- Inner half of a stepping toy robot's left shoe; 200,000 a year.
- Datum: x 0 is the joint with the outer half, inward is minus; z 0 the floor; y 0 the leg strut's middle, front is minus.
- Outer half: takes 2.3 mm screws from this side at y -24.5, z 10.5 and y 10, z 9.3.
- Strut: 8.2 mm wide, 5.8 mm thick, down to z 6.5. Its wings leave a gap from z 11.4 to 13.0 for the shoe to fill.
- Sole plate: underside z 2.6, ending at y -28.3 and 27.1 with tongues above z 3.7. It needs holding up.
- The sole carries 10 mm rollers at x -5, their 2 mm axles at z 5 in slots open at the top, centred on y -14 and 21.8.
- The foot tilts up to 11 degrees, inner edge down, and only the rollers may touch the floor.
- The other foot's middle is 45 mm away.
- A pawl on a third axle, at x 3 and y -14, drops inward onto the front roller's ratchet. When it lifts, it must not fall over outward.
- The leg cover hides the shoe behind the toe, from z 7.2 up.

Tilt shapes the underside. With a flat bottom, the inner edge at x -18 would come within 0.2 mm of the floor at 11 degrees. So from x -10 inward the underside rises by 11 degrees, and stays about 1.7 mm clear.

The shoe closes sideways round everything else, which saves fixings. A deck 1.5 mm thick fills the gap between the strut's wings, with half of the strut's slot cut in it. Ledges 1 mm thick carry the sole's tongues. Ribs reach down to z 5.9 at the side wall; their draft lifts them to z 6.0 over the axles, whose tops they just meet, which closes the open slots. Two more ribs hold the strut's foot fore and aft. A last one, with its twin in the outer half, keeps the pawl from falling over.

It is an ABS moulding with 1.5 mm walls, pulled inward from the joint plane; the ribs and bosses all run that way. The screw heads sit in 4.7 mm wells on this side, where the other foot hides them. Inside corners have a 0.6 mm radius, but for those on the ledges, round the heel's shelf and in the strut's slot, which are sharp.

The heel is hollow above the rear axle. A rib behind the rear roller from z 5.9 to the deck would fill it, up to 5 mm thick against 1.5 mm in the walls, and would sink and slow the cooling. So that rib ends at z 7.4, as a shelf with open room above it. Draft leaves the shelf 1.4 mm thick at the side wall and 1.2 mm at the joint, which is enough to bear on one end of an axle.

The model, in build123d:

```python
"""Left shoe inner. Here y 0 lies 1 mm behind the strut's middle, so each y is the brief's less 1."""

import functools
import math
from build123d import *

THIN = 1.5  # walls and deck
DRAFT = 0.7
ROOT_R = 0.6  # inside corners above the ledges
LINE = 0.4  # depth of a panel line
PILOT_D = 1.8
CLEAR_D = 2.6
BOSS_D = 4.8
WELL_D, TUBE_D = 4.7, 7.2  # the well that a screw head sits in, and its outside
SHAFT_D = 2
LEG_Y = -1
STRUT_W = 8.2
STRUT_T = 5.8
SHOE = [(0, 18, 18, 32, 32.3, 3.5), (6, 17.9, 17.9, 31.9, 31.3, 3.5), (11.5, 17.6, 17.6, 31.3, 28.6, 3.4), (16.5, 16.8, 16.8, 29.6, 24.7, 3.3), (21, 14.7, 14.7, 26.2, 20, 3.2),
        (24.2, 11.2, 11.2, 21.6, 16, 3), (26, 6.4, 6.4, 16.3, 12, 2.8), (26.6, 3, 3, 12.8, 9, 2.6)]  # z, inward, outward, ahead, behind, fullness
SHOE_Y, SOLE_Z, DECK_Z = -2, 2.6, 13
RELIEF_X, RELIEF = 10, 11  # from there inward the underside rises by so many degrees, as far as the foot tilts
TOE_BACK = [(-6, DECK_Z), (-13.5, 30)]  # y, z; the leg cover hides it
TOE_CAP = [(-36, 12.7), (-6, 22.5)]  # the line round it
SHOE_SCREWS = [(-25.5, 10.5, 12), (9, 9.3, 14)]  # y, z, depth of the boss's hole
LEDGES = (-29.5, 26.3)
LEDGE_Z = SOLE_Z + 1
FOOT_Z = 6.5
ROLLER_D = 10
ROLLER_W = 6.4
ROLLER_Y = (-15, 20.8)
TYRE_W = 4
KEEPER_Z = 10.7
AXLE_Z = ROLLER_D / 2
CHEEK_Z = AXLE_Z + SHAFT_D / 2


def front(y=0):
    return Plane.XZ.offset(-y)


def figure(*outlines):
    """Polygons, with a radius at each corner that names one."""
    faces = []
    for points in outlines:
        with BuildSketch() as one:
            Polygon(*(p[:2] for p in points), align=None)
            for x, y, radius in (p for p in points if len(p) > 2):
                fillet(one.vertices().sort_by_distance((x, y, 0))[0], radius)
        faces.append(one.sketch)
    with BuildSketch() as sketch:
        add(faces)
    return sketch.sketch


def oblong(x0, x1, y0, y1, radius=0):
    return figure([(x, y, radius) if radius else (x, y) for x, y in ((x0, y0), (x1, y0), (x1, y1), (x0, y1))])


def raised(points, by=0.8):
    return [(x, z + by) for x, z in points]


def prism(sketch, plane, length, taper=0):
    """A sketch drawn out from its plane, narrowing by the taper."""
    solids = []
    for face in sketch.faces():
        with BuildPart() as part:
            extrude(face, amount=length, dir=(0, 0, 1))
            if taper:
                draft([side for side in part.faces() if abs(side.normal_at().Z) < 0.5], Plane.XY, taper * math.copysign(1, length))
        solids += part.solids()
    return Location(plane) * (Compound(solids) if len(solids) > 1 else solids[0])


def peg(d, root, tip, draft=0):
    """A pin that is d across at its tip and thickens toward its root."""
    way = Vector(tip) - Vector(root)
    plane = Plane(root, z_dir=way)
    plane = Plane(root, plane.x_dir * 0.8 + plane.y_dir * 0.6, way)
    if draft:
        return Solid.make_cone(d / 2 + way.length * math.tan(math.radians(draft)), d / 2, way.length, plane)
    return Solid.make_cylinder(d / 2, way.length, plane)


def pilot(mouth, floor, d=PILOT_D):
    """The hole that a tapping screw cuts its thread in, narrowing by half a degree."""
    way = Vector(floor) - Vector(mouth)
    return peg(d + 0.05 - 2 * way.length * math.tan(math.radians(0.5)), Vector(mouth) - way.normalized() * 0.5, floor, 0.5)


def brick(x0, x1, y0, y1, z0, z1):
    return Solid.make_box(abs(x1 - x0), abs(y1 - y0), abs(z1 - z0), Plane((min(x0, x1), min(y0, y1), min(z0, z1))))


def shared(solid, *others, less=()):
    """What of a solid lies within each of the others, less some more."""
    with BuildPart() as part:
        add(solid)
        for other in others:
            add(other, mode=Mode.INTERSECT)
        if less:
            add(list(less), mode=Mode.SUBTRACT)
    return part.part


def creases(shape, inside=False):
    """A solid's sharp outside edges, or its sharp inside corners."""
    solid, faces, found = shape.solid(), {}, ShapeList()
    for face in solid.faces():
        for edge in face.edges():
            faces.setdefault(edge, []).append(face)
    for edge, pair in faces.items():
        a, b = (face.normal_at(edge @ 0.5) for face in (pair[0], pair[-1]))
        if a.get_angle(b) > 20 and solid.is_inside(edge @ 0.5 + (a - b).normalized() * 0.05) == inside:
            found.append(edge)
    return found


def squircle(left, right, ahead, behind, fullness, middle=0, z=0, side=-1):
    """A level section between an ellipse and an oblong, with its seam away from the side x * side > 0."""
    points, first = [], 11 + 8 * side
    for step in range(first, first + 32):
        c, s = math.cos(math.pi * step / 16), math.sin(math.pi * step / 16)
        r = (abs(c) ** fullness + abs(s) ** fullness) ** (-1 / fullness)
        points.append((r * c * (right if c > 0 else left), middle + r * s * (behind if s > 0 else ahead), z))
    return Wire([Edge.make_spline(points, periodic=True, parameters=list(range(33)))])


def flowing(rows, grow=0, middle=0, side=-1):
    """A smooth solid through level sections (z, to -x, to +x, ahead, behind, fullness), grown square to its surface."""
    sections = []
    for k, (z, *sizes, fullness) in enumerate(rows):
        below, above = rows[max(k - 1, 0)], rows[min(k + 1, len(rows) - 1)]
        leans = [math.atan2(below[i] - above[i], above[0] - below[0]) for i in range(1, 5)]
        rise = grow * math.sin(sum(leans) / 4)
        sections.append(squircle(*(size + (grow - rise * math.sin(lean)) / math.cos(lean) for size, lean in zip(sizes, leans)), fullness, middle, z + rise, side))
    return Solid.make_loft(sections)


def sideways(sketch, side, start=0, taper=DRAFT):
    """A sketch in (y, z), drawn out from a foot's middle plane to one side."""
    return prism(sketch, Plane.YZ.offset(side * start), side * 25, taper)


def foot_screws(side, screws):
    """A half's bosses and their holes: the screws go in from the inner side."""
    along = lambda d, y, z, root, tip, draft=0: peg(d, (side * root, y, z), (side * tip, y, z), draft)
    bosses = [along(BOSS_D if side > 0 else TUBE_D, y, z, 24, 0, 0.5) for y, z, _ in screws]
    if side > 0:
        return bosses, [pilot((0, y, z), (depth, y, z)) for y, z, depth in screws]
    return bosses, [hole for y, z, _ in screws for hole in (along(WELL_D, y, z, 24, THIN, 0.5), along(CLEAR_D, y, z, 3, -1))]


def relief(lift=0):
    """What is cut from under the left foot's inner edge."""
    rise = math.tan(math.radians(RELIEF))
    return prism(figure([(-RELIEF_X, SOLE_Z + lift), (-RELIEF_X - 12, SOLE_Z + lift + 12 * rise), (-RELIEF_X - 12, -3), (-RELIEF_X, -3)]), front(40), 80)


@functools.cache
def shoe_body(side, grow=0):
    """The left shoe's solid on its outer (1) or inner (-1) side; grown inward it is open below, between two ledges."""
    floor = SOLE_Z - grow * (LEDGE_Z - SOLE_Z) / THIN
    opening = [(LEDGES[0] - THIN - grow, floor), (LEDGES[0] - THIN - grow, -2), (LEDGES[1] + THIN + grow, -2), (LEDGES[1] + THIN + grow, floor)] if grow else []
    profile = [(-40, floor), *opening, (35, floor), (35, DECK_Z + grow), (TOE_BACK[0][0] + 0.7 * grow, DECK_Z + grow), (TOE_BACK[1][0] + 1.1 * grow, 30), (-40, 30)]
    return shared(flowing(SHOE, grow, SHOE_Y, side), sideways(figure(profile), side, grow))


def cheek_places():
    return [y + s * (ROLLER_W / 2 + 0.2) for y in ROLLER_Y for s in (-1, 1)]


@functools.cache
def shoe_half(side):
    bosses, holes = foot_screws(side, SHOE_SCREWS)
    strut = STRUT_T / 2 + 0.02
    with BuildPart() as room:
        add(shoe_body(side, -THIN))
        # Ribs that bear on the axles, one that keeps the pawl from falling over, and two that take the strut's foot between them
        cheeks = cheek_places()
        ribs = [oblong(*sorted((y, y + way)), CHEEK_Z - 0.1, 28) for y, way in zip(cheeks, (-1.6, 1.6, -1.6))]
        ribs += [oblong(cheeks[1] - RATCHET_W, cheeks[1] + 0.8, KEEPER_Z, KEEPER_Z + THIN)]
        ribs += [oblong(*sorted((LEG_Y + s * strut, LEG_Y + s * (strut + 1.6))), FOOT_Z, 28) for s in (1, -1)]
        add([prism(rib, Plane.YZ.offset(side * 18), -side * 18, 0.5) for rib in ribs] + bosses, mode=Mode.SUBTRACT)
        fillet(creases(room.part).filter_by(lambda edge: side * (edge @ 0.5).X > 0.1 and (edge @ 0.5).Z > LEDGE_Z + 0.5), ROOT_R)
        # A shelf with sharp roots bears on the rear axle's hind end, where a rib up to the deck would fill the heel
        shelf = oblong(cheeks[3], cheeks[3] + 8, CHEEK_Z - 0.1, CHEEK_Z - 0.1 + THIN)
        add(prism(shelf, Plane.YZ.offset(side * 18), -side * 18, 0.5), mode=Mode.SUBTRACT)
    with BuildPart() as part:
        add(shoe_body(side))
        add(shared(sideways(figure(TOE_CAP + raised(TOE_CAP)[::-1]), side, -1, 0), less=[flowing(SHOE, -LINE, SHOE_Y, side)]), mode=Mode.SUBTRACT)
        add(room.part, mode=Mode.SUBTRACT)
        add([brick(-STRUT_W / 2 - 0.05, STRUT_W / 2 + 0.05, LEG_Y - strut - 0.03, LEG_Y + strut + 0.03, FOOT_Z, DECK_Z + 1), *holes, *([relief()] if side < 0 else [])], mode=Mode.SUBTRACT)
    return part.part


RATCHET_W = ROLLER_W - TYRE_W

result = shoe_half(-1)
```
